- One layer of the iron core of a servo motor's stator, 49 mm long in all; 980,000 a year.
- Datum: the motor's axis. Rotor: 8 poles, 29.4 mm over its band, 3000 rpm.
- Housing: aluminium, 54 mm bore, heated for assembly. The core must stay tight up to 125 °C.
- A 2 mm pin comes in from the top, its tip 26 mm from the axis, and clocks the core.
- Winding: twelve coils, one to a tooth, each 50 turns of 0.53 mm wire (0.59 mm with enamel), over a 0.18 mm paper liner.
- A needle 1.2 mm wide winds from the bore and needs a 1.6 mm lane down each slot.
- The die cuts closed rings only.

Eight poles at 3000 rpm reverse the iron's field 400 times a second, so the core is layered. M400-50A, 0.5 mm thick, is a common grade, and thinner sheet would mean more strokes for the same core. Each ring is stamped whole.

The outside is 54.08 mm. At 125 °C the housing grows about 0.065 mm more than the core, so the 0.08 mm fit still holds. The 30 mm bore leaves 0.3 mm to the rotor's band.

Teeth are 3.6 mm wide with parallel sides, so a coil lies evenly along them. Measured along a tooth, slots run from 16.2 to 24.1 mm from the axis; midway between two teeth their floor reaches 24.95 mm. Beside the lane each coil has about 19.5 mm², and 50 wires packed square need 17.4 mm². The slot's mouth is 1.9 mm, wide enough for needle and liner.

The ring behind the slots is 2.1 mm at its thinnest. The pin's notch, 2.1 mm wide, therefore sits over a tooth, where the ring is 2.9 mm, and leaves 1.8 mm under it.

The model, in CadQuery:

```python
"""Stator sheet 60."""

import math
import cadquery as cq

PIN_PLAY = 0.1
SLOTS = 12
SHEET = 0.5
SLOT_TURN = math.pi / SLOTS  # from a tooth's middle to a slot's

# gap_r, shoe, root: radii of the stator's bore, the slots' tops and their floors; mouth: a slot's opening
# stator_grip: interference on the diameter; 1.2 per mille or more, which lasts to a housing at 125 C
side = 60
stator_d, gap_r, tooth, shoe, root, mouth = 54, 15, 3.6, 16.2, 24.1, 1.9
stator_grip, pin_d, pin_length = 0.08, 2, 4
half, bore_r = side / 2, stator_d / 2


def beside(x, gap):
    """At this distance along a tooth, how far it is from its middle to a gap down the middle of the slot."""
    return x * math.tan(SLOT_TURN) - gap / 2 / math.cos(SLOT_TURN)


def about_slot(along_tooth):
    """Points given on the tooth beside a slot, and their mirror images, with the slot about the +x axis."""
    half = [(x * math.cos(SLOT_TURN) + y * math.sin(SLOT_TURN), y * math.cos(SLOT_TURN) - x * math.sin(SLOT_TURN)) for x, y in along_tooth]
    return half + [(x, -y) for x, y in half[::-1] if y < -0.01]


# From the corner under a tooth's shoe to the middle of the slot's floor.
slot_wall = [(shoe, tooth / 2), (root, tooth / 2), (root, beside(root, 0))]

slot = (
    cq.Workplane("XY")
    .polyline(about_slot([(x, beside(x, mouth)) for x in (0.9 * gap_r, shoe)] + slot_wall))
    .close()
    .extrude(SHEET)
)

# the notch for the housing's pin
notch = (
    cq.Workplane("XY")
    .box(pin_d + PIN_PLAY, 3, SHEET, centered=(True, False, False))
    .edges("|Z")
    .fillet(0.25)
    .translate((0, half - pin_length - PIN_PLAY, 0))
)

sheet = (
    cq.Workplane("XY")
    .circle(bore_r + stator_grip / 2)
    .circle(gap_r)
    .extrude(SHEET)
    .cut(notch)
)
for k in range(SLOTS):
    sheet = sheet.cut(slot.rotate((0, 0, 0), (0, 0, 1), (k + 0.5) * 360 / SLOTS))

result = sheet
```
